Along the flat roof of a jib arm runs a row of 31 holes, each 20 mm across, 25 mm apart. If the load is lost, a safety tooth inside the arm swings up into one of them. Its tip then stops 0.5 mm below the roof's outer face. Grit in the holes could keep it from catching, so they need a cover that an inspector can take off.

All lengths are from the first hole's centre. The roof has M4 threads at −25, 387.5 and 775 mm, in pairs 15 mm either side of the row. It is flat over a width of 64 mm. A flange stands up at −116 mm, and another cover begins at 797.5 mm.

Nothing loads it. 200 a year.

Since the tooth never rises above the roof, the cover can be a plain flat strip: 1 mm S235 sheet, laser cut and painted. It needs no folds and no raised channel.

It is 820 mm long and 42 mm wide. That laps the holes by 11 mm along each side and 25 mm at the ends, and keeps the strip on the flat of the roof. The far end stops 12.5 mm before the next cover, so either comes off alone.

Six 4.5 mm holes match the threads. The middle pair holds down a strip this thin halfway along. The corners have a 5 mm radius, so that they do not catch a sleeve or a rag.

CAD program (CadQuery, mm):

```python
"""Catch cover. Keeps dirt out of the catch's holes. The first hole's centre is at x = 40 here, not at 0; the strip lies on the roof at z = 0"""

import cadquery as cq

CATCH_FIRST = 40
CATCH_PITCH = 25
CATCH_COUNT = 31
CATCH_COVER_W, CATCH_COVER_T, CATCH_COVER_END, CATCH_SCREW_Y = 42, 1, 35, 15
SMALL_SCREW = 4
CLEAR = {4: 4.5, 5: 5.5, 6: 6.6, 8: 9, 10: 11, 12: 13.5}
CATCH_MIDDLE, CATCH_SPAN = CATCH_FIRST + CATCH_PITCH * (CATCH_COUNT - 1) / 2, CATCH_PITCH * (CATCH_COUNT - 1)
CATCH_SCREWS = [(CATCH_FIRST + CATCH_PITCH * k, s * CATCH_SCREW_Y) for k in (-1, CATCH_COUNT / 2, CATCH_COUNT) for s in (-1, 1)]


strip = (
    cq.Workplane("XY")
    .moveTo(CATCH_MIDDLE, 0)
    .rect(CATCH_SPAN + 2 * CATCH_COVER_END, CATCH_COVER_W)
    .extrude(CATCH_COVER_T)
    .edges("|Z")
    .fillet(5)
    .faces(">Z")
    .workplane(origin=(0, 0, 0))
    .pushPoints(CATCH_SCREWS)
    .hole(CLEAR[SMALL_SCREW])
)

result = strip
```
